A 3 mm thick steel lever with a 3.1 mm hole turns on a 3 mm pin between two cheeks whose inner faces are 25 mm apart. Its far end, 61 mm from the pin, must enter a window 5 mm wide, centred between the cheeks, so something on the pin at each side has to keep the lever in the middle without binding it. Side forces are a few newtons, the lever swings 15°, and 6,000 pieces a year are needed.

The lever has 1 mm to spare at each side of the window, so it may wander by less than that. A plain sleeve at each side does it, as long as the lever's hole fits the pin closely. I saw it from brass tube, 5 mm outside and 3.2 inside, and tumble off the burrs; there is nothing left to machine. Brass runs well against the steel pin and lever and doesn't rust onto them.

The length is 10.7 mm. Two sleeves and the lever take 2 x 10.7 + 3 = 24.4 mm of the 25, which leaves 0.6 mm of end play in all. The lever can therefore slide 0.3 mm either way from the middle, and it never binds. But it can also lean on the pin: in a 3.1 mm hole, 0.1 mm of play over a length of 3 mm gives 0.1 / 3 x 61 = 2.0 mm at the far end, and sleeves with this end play don't stop that. Together that is 2.3 mm, 1.3 mm too much, and the lever could miss the window. So I am asking the lever's designer for a hole of 3.02 mm, reamed after plating: the lean is then 0.02 / 3 x 61 = 0.4 mm, and the whole 0.7 mm, inside its 1 mm. The bore has 0.2 mm of play on the pin, so the sleeve may turn or stand still.

The model, in FreeCAD, has only the sleeve:

```python
"""Cradle spacer. The cradle is the lever; one spacer at each side keeps it in the middle between the cheeks."""

import FreeCAD as App
import Part
from FreeCAD import Vector

CRADLE_SPACER = (5, 3.2, 10.7)  # outside, inside, length


def tube(outside, inside, length):
    ring = Part.makeCylinder(outside / 2, length)
    return ring.cut(Part.makeCylinder(inside / 2, length))


result = tube(*CRADLE_SPACER)
Part.show(result)
```
